Front half of a toy's gear case. It meets the rear half on the plane y = 0, through all the shafts.

In mm, from the vertical swivel axis at the floor:
- A steering turret's 6 mm neck enters from below up to z 24. The case's underside, z 21.5, rests on the turret's ring, 21 to 23 across, with 2 N. That contact runs dry: its friction holds the turret straight until the toy meets a wall.
- On the same axis: a gear 18.7 across, z 25.8 to 28.3, its hub from z 24.35 to 29.05, and above it a 3 mm spigot to z 30.8.
- At x −11: a double gear, free on a fixed 2 × 16 pin from z 23.6. It spans z 25.5 to 37.5 and is 16.7 across at z 32.3 to 34.7.
- At x −1: a motor 20.1 × 15.1 × 25 standing on z 41.8, its pinion reaching down to z 31.5, with round bosses of 6.15 below and 10 above.
- Base plate posts for 2.6 screws: x ±25.6, top z 21.5.
- Two ribs of the toy's front shell, at x −10 and 8, z 61.6 to 67.6: they end at y −9.25, 0.15 off the motor's pocket, and keep the drive from rocking.
- The rear half's 2.3 screws: (x, z) −17.3, 46.4 and 14.8, 31. At the second, a socket of the rear half, 6.9 across and 4.8 inside, reaches over this half's boss to y −0.8.
- Motor torque 1 mN m; 100,000 a year.

With the joint through the shafts, every bearing is half a hole in each piece. Gears and motor are simply laid in, and the mould needs no side cores. Loads are a newton or two, so greased ABS holes will do as bearings.

The gear chamber has 1.5 mm walls and is 10.1 mm deep inside, nearly 0.8 mm more than the larger gear's radius. Blocks reach in from the front wall to carry the shafts: one for the turret's neck, with a 6.2 mm bore, one for the spigot with 3.15 mm, and two that hold the ends of the fixed pin.

The motor's pocket stands on top and locates it by its two bosses, so the pinion's centre distance comes from one moulding. Ears 2 mm thick go to the base plate. This half has the two cored bosses for the joining screws, 7 mm deep.

The model, in build123d:

```python
"""Gear case front."""

import math
from build123d import *

DRAFT = 0.75  # degrees, on bosses, ribs and pockets
CORE_TAPER = 0.01  # of the pins that core screw holes, about 0.6 degrees
SHELL_SCREW, SMALL_SCREW = 2.6, 2.3
HEAD_SEAT = 2.0  # plastic under a screw's head
TURRET_NECK_R = 3
SHAFT_D = 2
RUNNING_BORE = 2.15
MODULE = 0.5
PINION_TEETH = 8
COMPOUND_TEETH = 32
OUTPUT_TEETH = 36
COMPOUND_X = -MODULE * (PINION_TEETH + OUTPUT_TEETH) / 2
MOTOR_X = COMPOUND_X + MODULE * (PINION_TEETH + COMPOUND_TEETH) / 2
CASE_HALF, CASE_DEPTH, CASE_Z, CASE_WALL, CASE_EAR_X = 21.6, 11.6, (21.5, 41.8), 1.5, 25.6
CASE_SCREWS = ((-17.3, 46.4), (14.8, 31))
OUTPUT_Z = 24.35
COMPOUND_Z = 25.5
PIN_Z = 23.6
SPIGOT_D = 3
SPIGOT_TOP = 30.8
COMPOUND_LENGTH = 12
OUTPUT_LENGTH = 4.7
PIN_LENGTH = 16
MOTOR_SIZE = (20.1, 15.1, 25)
MOTOR_BOSSES = (6.15, 10)
MOTOR_POCKET_Y = MOTOR_SIZE[1] / 2 + 0.05 + CASE_WALL
TAN_DRAFT = math.tan(math.radians(DRAFT))
FRONT = -1


def pair(shape):
    return [shape, shape.mirror(Plane.YZ)]


def pin(x, z, y0, y1, radius, draft=1):
    """A cone that has its radius at y0 and grows toward y1; it shrinks if draft is -1."""
    plane, length = Plane((x, y0, z), x_dir=(1, 0, 0), z_dir=(0, y1 - y0, 0)), abs(y1 - y0)
    return Solid.make_cone(radius, radius + draft * TAN_DRAFT * length, length, plane) if draft else Solid.make_cylinder(radius, length, plane)


def block(xs, zs, y0, y1, draft=1):
    """A box that has its size at y0 and grows toward y1; it shrinks if draft is -1."""
    (x0, x1), (z0, z1), more = sorted(xs), sorted(zs), draft * TAN_DRAFT * abs(y1 - y0)
    if y1 < y0:
        x0, x1, z0, z1, more = x0 - more, x1 + more, z0 - more, z1 + more, -more
    return Pos(x0, min(y0, y1), z0) * Solid.make_wedge(x1 - x0, abs(y1 - y0), z1 - z0, -more, -more, x1 - x0 + more, z1 - z0 + more)


def turned(profile, axis=Axis.Z):
    """A solid of revolution from points (radius, place along the axis)."""
    plane = Plane(axis.position, z_dir=axis.direction)
    return Solid.revolve(Face(Wire.make_polygon([plane.from_local_coords((r, 0, h)) for r, h in profile])), 360, axis)


def pilot(x, z, y0, y1, screw):
    """The cored hole for a tapping screw, with its lead-in."""
    depth, r = abs(y1 - y0), 0.4 * screw
    return turned([(0, -0.1), (r + 0.4, -0.1), (r, 0.4), (r - CORE_TAPER * depth, depth), (0, depth)], Axis((x, y0, z), (0, y1 - y0, 0)))


STANDING = (Align.CENTER, Align.CENTER, Align.MIN)


def case_room(side, more=0):
    """The gear chamber and the motor's pocket of one half of the gear case."""
    (z0, z1), (wide, thick, long), inset = CASE_Z, MOTOR_SIZE, CASE_WALL - more
    return [block((inset - CASE_HALF, CASE_HALF - inset), (z0 + inset, z1 - inset), 0, side * (CASE_DEPTH - inset), -1),
            block((MOTOR_X - wide / 2 - 0.15 - more, MOTOR_X + wide / 2 + 0.15 + more), (z1 - more, z1 + long + 0.2 + more), 0, side * (thick / 2 + 0.05 + more), -0.7)]


def case_openings():
    """The bearing of the turret's neck, the seats of the motor's two bosses, the notch for its leads, and the holes of the ears."""
    z0, z1 = CASE_Z
    rod = lambda x, r, a, b: Solid.make_cylinder(r, b - a, Plane((x, 0, a)))
    top, (front, rear) = z1 + MOTOR_SIZE[2], MOTOR_BOSSES
    return [rod(0, TURRET_NECK_R + 0.1, z0 - 20, OUTPUT_Z), rod(MOTOR_X, front / 2 + 0.06, z1 - 2, z1 + 1), rod(MOTOR_X, rear / 2 + 0.1, top - 1, top + 20),
            block((MOTOR_X - 9, MOTOR_X + 9), (top - 1, top + 20), -2, 2, 0), *(rod(side * CASE_EAR_X, SHELL_SCREW / 2 + 0.15, z0 - 20, z0 + 5) for side in (-1, 1))]


def case_half(side):
    (z0, z1), (wide, thick, long), back = CASE_Z, MOTOR_SIZE, side * (CASE_DEPTH - 1)
    (lug_x, lug_z), pin_top = CASE_SCREWS[0], COMPOUND_Z + COMPOUND_LENGTH + 0.2
    with BuildPart() as case:
        add(block((-CASE_HALF, CASE_HALF), CASE_Z, 0, side * CASE_DEPTH, -0.7))
        add(block((MOTOR_X - wide / 2 - 1.65, MOTOR_X + wide / 2 + 1.65), (z1 - 1, z1 + long + 1.7), 0, side * MOTOR_POCKET_Y, -1))
        add(pair(block((CASE_HALF - 1, CASE_EAR_X + 3.6), (z0, z0 + HEAD_SEAT), 0, side * 5.5, -0.7)))
        add(block((lug_x - 3.9, lug_x + 5.5), (z1 - 1, lug_z + 3.9), 0, side * HEAD_SEAT, 0))
        add(case_room(side), mode=Mode.SUBTRACT)
        # Blocks for the turret's neck, the output gear's spigot, and both ends of the compound gear's pin
        add(block((-5.5, 5.5), (z0 + 1, OUTPUT_Z - 0.15), 0, back, 0.7))
        add(block((-5, 5), (OUTPUT_Z + OUTPUT_LENGTH + 0.2, SPIGOT_TOP), 0, back, 0.7))
        add([block((COMPOUND_X - 2.2, COMPOUND_X + 2.2), zs, 0, back, 0.7) for zs in ((z0 + 1, COMPOUND_Z - 0.1), (pin_top, z1 - 1))])
        add(case_openings(), mode=Mode.SUBTRACT)
        with Locations((0, 0, OUTPUT_Z + 1)):
            Cylinder((SPIGOT_D + RUNNING_BORE - SHAFT_D) / 2, 7, align=STANDING, mode=Mode.SUBTRACT)
        with Locations((COMPOUND_X, 0, PIN_Z - 0.05)):
            Cylinder(SHAFT_D / 2 + 0.01, PIN_LENGTH + 0.15, align=STANDING, mode=Mode.SUBTRACT)
    return case.part


with BuildPart() as case:
    add(case_half(FRONT))
    (x0, z0), (x1, z1) = CASE_SCREWS
    add([pin(x0, z0, -8.5, -1, SMALL_SCREW), pin(x1, z1, 0, 1 - CASE_DEPTH, SMALL_SCREW)])
    add([pilot(x, z, 0, -7, SMALL_SCREW) for x, z in CASE_SCREWS], mode=Mode.SUBTRACT)

result = case.part
```
